Needle-wound coils turn round the ends of a stator stack. This piece keeps wire and steel apart there and holds the end turns in place. Heights run from the stack's end face.

- Stack: bore 96.6, outside 160. Twelve parallel-sided teeth 13.5 wide; tooth tips end at radius 51, slot floors begin at 70; slot mouths 3.5.
- Locating slots in the stack: four, 3 wide and 3.8 long radially, on a 144 circle, in line with teeth.
- Slot liners: aramid paper, 0.3 thick, between the wire and the slots' walls. They stand 2.5 out of the stack, inside this piece's own slots.
- Wire: 0.95 mm, pulled tight round each tooth; 200 V motor, at least 2 mm of creepage to the stack.
- The needle is 2.4 across and enters through the slot mouths.
- The rotor, 95 across, passes through; between diameters 96 and 158, other parts begin at height 13. The frame, 158 inside, surrounds the piece.
- Winding up to 120 °C.
- 8,000 a year.

The wire needs a stiff, insulating former with twelve identical teeth, so PBT with 30% glass is injection moulded. The part lies on the stack with a 2.5 mm plate, which is the creepage path from copper to steel.

Each tooth carries a crown that rises to 3.2, to ease the wire round the corner. It is as wide as the tooth, 13.5, and its long edges are rounded to 0.7. A bevelled crown that is 0.3 narrower on each side leaves the plate's square edge bare, and the tight wire makes over 60° of its turn there. Two walls, about 2 mm thick and 9 high, hold the end turns between them. The inner wall is slit at every slot mouth, 3.5 wide at its foot and a little more at its top, to pass the needle.

The inside is 98.2 at the stack and so stays behind the stator's bore. Four pegs, 2.85 across and 3 long, enter the locating slots. Their play along the slots lets the moulding shrink and still sit central. The mould parts on the face that meets the stack.

CAD program (CadQuery, mm):

```python
"""End insulator. It covers one end of the stack: a rounded crown on each tooth, and walls that keep the end turns in."""

import math
import cadquery as cq

DRAFT = 1

SLOTS, FIRST_TOOTH, TOOTH_W, SLOT_MOUTH, TIP_BACK, SLOT_FLOOR = 12, 15, 13.5, 3.5, 51, 70
HALF_SLOT = math.radians(180 / SLOTS)
PEG_CIRCLE, PEGS, FIRST_PEG = 144, 4, FIRST_TOOTH + 30
PEG = 2.85
CAP_T, CAP_CROWN, CAP_WALL, CAP_IN, CAP_OUT, CAP_WALL_H, CAP_PEG_L = 2.5, 3.2, 2, 98.2, 150.4, 9, 3  # 2.5 of creepage to the stack
COIL_IN = 52.3
COIL_OUT = 69.5


def section(points):
    """The profile of a turned shape, through (diameter, z)."""
    return cq.Workplane("XZ").polyline([(d / 2, z) for d, z in points]).close()


def narrower(length, draft):
    """What a diameter loses over a drafted length."""
    return 2 * length * math.tan(math.radians(draft))


def slot(depth):
    """A slot about +x, between parallel teeth."""
    sine, cosine = math.sin(HALF_SLOT), math.cos(HALF_SLOT)
    tip, flank, floor = TIP_BACK, TOOTH_W / 2, SLOT_FLOOR
    half = [(tip, (tip * sine - flank) / cosine), (floor * cosine + flank * sine, floor * sine - flank * cosine)]
    points = [*half, (floor / cosine, 0), *[(x, -y) for x, y in half[::-1]]]
    return (
        cq.Workplane("XY")
        .polyline(points)
        .close()
        .extrude(depth)
        .edges("|Z")
        .filter(lambda e: tip + 1 < e.Center().x < floor)
        .fillet(0.5)
    )


wall, lean = CAP_WALL * 2, narrower(CAP_WALL_H, DRAFT)
cap = section([(CAP_IN, 0), (CAP_OUT, 0), (CAP_OUT - lean, CAP_WALL_H), (CAP_OUT - wall, CAP_WALL_H), (CAP_OUT - wall - lean, CAP_T),
               (CAP_IN + wall + lean, CAP_T), (CAP_IN + wall, CAP_WALL_H), (CAP_IN + lean, CAP_WALL_H)]).revolve(360, (0, 0, 0), (0, 1, 0))

opening = slot(CAP_T)
for k in range(SLOTS):
    cap = cap.cut(opening.rotate((0, 0, 0), (0, 0, 1), 360 / SLOTS * k))

mouths = (
    cq.Workplane("XY", origin=(0, 0, CAP_WALL_H))
    .polarArray(CAP_IN / 2 + 1, 0, 360, SLOTS)
    .rect(6, SLOT_MOUTH + lean)
    .extrude(-CAP_WALL_H, taper=DRAFT)
)
cap = cap.cut(mouths)

# as wide as the tooth, and round from the plate's top, so that the wire meets no square edge
crown = (
    cq.Workplane("XY", origin=(COIL_IN - 0.3, 0, 1))
    .box(COIL_OUT - COIL_IN + 0.6, TOOTH_W, CAP_CROWN - 1, centered=(False, True, False))
    .edges("|X and >Z")
    .fillet(CAP_CROWN - CAP_T)
)
for k in range(SLOTS):
    cap = cap.union(crown.rotate((0, 0, 0), (0, 0, 1), FIRST_TOOTH + 360 / SLOTS * k))

pegs = (
    cq.Workplane("XY")
    .polarArray(PEG_CIRCLE / 2, FIRST_PEG, 360, PEGS)
    .circle(PEG / 2)
    .extrude(-CAP_PEG_L, taper=2)
)
cap = cap.union(pegs)

result = cap
```
